Design the outer shell for the front of a sidewalk robot, 100 a year. It must slide off forwards, with the lid open, to bare the electronics. Datum: the floor under the middle axle, x forward, z up.

- Side panels end at x = 148.5, 290 mm either side of centre; skirt edge z = 203.
- The shut lid's front edge runs from x = 239, z = 547 to x = 255, z = 595, then straight up. A 6 mm rubber strip goes in that seam.
- Camera inserts fill both corners below the lid, down to z = 442 and forward to x = 207 there.
- The sensor panel in front is 444 × 212, corners R32, centred at z = 393.
- A round-ended pedestal, 144 × 118, rises at x = 296. A hinge barrel 257 long crosses behind x = 283, above z = 601.
- Air grilles, 190 × 37, centred at x = 260, z = 262.
- The grilles' feet and a bracket in each shoulder, all glued in from behind, take the shell's fixing screws.
- Suspension heads reach z = 229 at x = 158, rounded R39 on top, with flanks 48° off upright.

Sun, rain and knocks.

This is a large, weatherproof skin in small numbers, so I form it from ASA sheet, 8 mm thick, and rout the openings afterwards from the front, the top and both sides. Some 0.25 m² of sheet across the shell's rear opening stretches to about 0.65 m² over the tool, counting the underside that is trimmed off. So 8 mm thins to the drawn 3 mm on average, where a 3 mm sheet would end at little over 1 mm. The corners come out thinner than the average and must be measured on the first shell.

The sides narrow by 3° each and the hood falls by 18°, so the shell draws off its tool along x. Front corners of R95 and upper edges of R50 keep the sheet from thinning sharply.

The front window is 450 × 218, which leaves a 3 mm seam round the sensor panel. The hood's slot clears the pedestal by 1.5 mm. It runs out into a 260 mm wide gap under the hinge barrel, so the slot is open to the rear and the shell slides forward past the pedestal. Beside the lid the edge stands 9 mm off: 6 for the rubber strip and 3 of gap. An arch in the skirt, shared with the side panel, passes each suspension head.

The part in CadQuery (millimetres):

```python
"""Nose."""

import math
import cadquery as cq

AXLE_PITCH = 290
REACH = AXLE_PITCH / 2
ROOT_L = 26
HANGER_X = REACH + ROOT_L / 2
HALF_W = 290
X_REAR = -444
X_SEAM = 150
X_FRONT = 422
NOSE_TAPER = 3
FRONT_BOW = 1400
FRONT_R = 95
REAR_R = 80
CREASE_R = 200
Z_TUCK, Z_SKIRT, Z_SEAM, Z_TOP, EDGE_R = 190, 203, 545.5, 622, 50
X_HOOD, HOOD_SLOPE, HOOD_R = 205, 18, 330
SKIN = 3
GAP = 3
Z_RIM, Z_LID = Z_SEAM - GAP / 2, Z_SEAM + GAP / 2
NOTCH_APEX, NOTCH_ANGLE, NOTCH_R = 246, 48, 42
CHEEK_Z, CHEEK_X, CHEEK_R, X_LID, Z_LID_KNEE = 442, 207, 25, 258, 595
EDGE_W = 6
GRILLE_X = (165, 355)
GRILLE_Z = 262
GRILLE_H = 37
GRILLE_R = 15
FACE_W, FACE_H, FACE_R, FACE_Z = 444, 212, 32, 393
BARREL_HALF = 128.5
PEDESTAL_X = 296
PEDESTAL_L = 144
PEDESTAL_W = 118
BARREL_FOOT = (279, 601)


def tan(degrees):
    return math.tan(math.radians(degrees))


def across(points):
    """An outline in x and z, extruded over the full width; a third number rounds that corner."""
    solid = cq.Workplane("XZ", origin=(0, 400, 0)).polyline([p[:2] for p in points]).close().extrude(800)
    for x, z, *radius in points:
        if radius:
            solid = solid.edges(cq.selectors.NearestToPointSelector((x, 0, z))).fillet(radius[0])
    return solid


def plan(inset=0):
    """The body's outline from above."""
    y = HALF_W - 245 * tan(NOSE_TAPER)
    x = X_FRONT - FRONT_BOW + math.sqrt(FRONT_BOW**2 - y**2)
    wire = (
        cq.Workplane("XY")
        .moveTo(x, y)
        .lineTo(X_SEAM, HALF_W)
        .lineTo(X_REAR, HALF_W)
        .lineTo(X_REAR, -HALF_W)
        .lineTo(X_SEAM, -HALF_W)
        .lineTo(x, -y)
        .threePointArc((X_FRONT, 0), (x, y))
        .close()
        .val()
    )
    face = cq.Face.makeFromWires(wire)
    for at, radius in ((x, FRONT_R), (X_SEAM, CREASE_R), (X_REAR, REAR_R)):
        face = face.fillet2D(radius, [v for v in face.Vertices() if abs(v.X - at) < 0.01])
    outline = cq.Workplane("XY").add(face.outerWire()).toPending()
    return outline.offset2D(-inset) if inset else outline


def roof(inset=0):
    """The body from the side: flat over the cargo, falling over the nose."""
    knee = X_HOOD - inset * tan(HOOD_SLOPE / 2)
    return [
        (-500, Z_TUCK + inset),
        (500, Z_TUCK + inset),
        (500, Z_TOP - inset - (500 - knee) * tan(HOOD_SLOPE)),
        (knee, Z_TOP - inset, HOOD_R - inset),
        (-500, Z_TOP - inset),
    ]


def on_rim(edge):
    """Whether an edge runs round the top or the bottom of the body."""
    c = edge.Center()
    return not 200 < c.z < 500 and (abs(c.y) > 1 or abs(c.x) > 400)


def skin(inset=0):
    """The body as one solid."""
    body = plan(inset).extrude(Z_TOP + 10).intersect(across(roof(inset)))
    return body.edges().filter(on_rim).fillet(EDGE_R - inset)


def notch(x):
    """The arch in the skirt over a spring's root."""
    half = (NOTCH_APEX - Z_TUCK) * tan(NOTCH_ANGLE)
    return [(x - half, Z_TUCK), (x + half, Z_TUCK), (x, NOTCH_APEX, NOTCH_R)]


def seam_x(z):
    """The slanted edge of the nose, behind which lie the corner insert and the lid."""
    return CHEEK_X + (X_LID - CHEEK_X) * (z - CHEEK_Z) / (Z_LID_KNEE - CHEEK_Z)


def hood_edge(back):
    """The nose's edge beside the lid, from the rim up, so far in front of the seam."""
    return [(seam_x(Z_RIM) + back, Z_RIM), (X_LID + back, Z_LID_KNEE, 30), (X_LID + back, Z_TOP + 10)]


def nose_cut():
    foot, *edge = hood_edge(EDGE_W)
    return [
        (X_SEAM - 20, CHEEK_Z),
        (CHEEK_X, CHEEK_Z, CHEEK_R),
        (seam_x(Z_RIM), Z_RIM),
        (*foot, 6.5),
        *edge,
        (X_SEAM - 20, Z_TOP + 10),
    ]


def hood_slot():
    """Round the pedestal and under the barrel, so that the nose slides off forward."""
    pedestal = (
        cq.Workplane("XY", origin=(PEDESTAL_X, 0, Z_LID))
        .slot2D(PEDESTAL_L + GAP, PEDESTAL_W + GAP)
        .extrude(100)
    )
    barrel = (
        cq.Workplane("XY", origin=(BARREL_FOOT[0] - 40, 0, Z_LID))
        .rect(80, 2 * BARREL_HALF + GAP)
        .extrude(100)
        .edges("|Z")
        .fillet(6.5)
    )
    return pedestal.union(barrel)


def grille():
    return (
        cq.Workplane("XY", origin=(sum(GRILLE_X) / 2, 0, GRILLE_Z))
        .box(GRILLE_X[1] - GRILLE_X[0], 800, GRILLE_H)
        .edges("|Y")
        .fillet(GRILLE_R)
    )


def face_opening(grow=0):
    return (
        cq.Workplane("XY", origin=(X_FRONT - 20, 0, FACE_Z))
        .box(80, FACE_W + 2 * grow, FACE_H + 2 * grow)
        .edges("|X")
        .fillet(FACE_R + grow)
    )


nose_space = cq.Workplane("XY", origin=(X_SEAM + GAP / 2, 0, Z_SKIRT)).box(
    500 - X_SEAM - GAP / 2, 800, 700 - Z_SKIRT, centered=(False, True, False)
)

result = (
    skin()
    .cut(skin(SKIN))
    .intersect(nose_space)
    .cut(across(nose_cut()))
    .cut(across(notch(HANGER_X)))
    .cut(grille())
    .cut(face_opening(GAP))
    .cut(hood_slot())
)
```
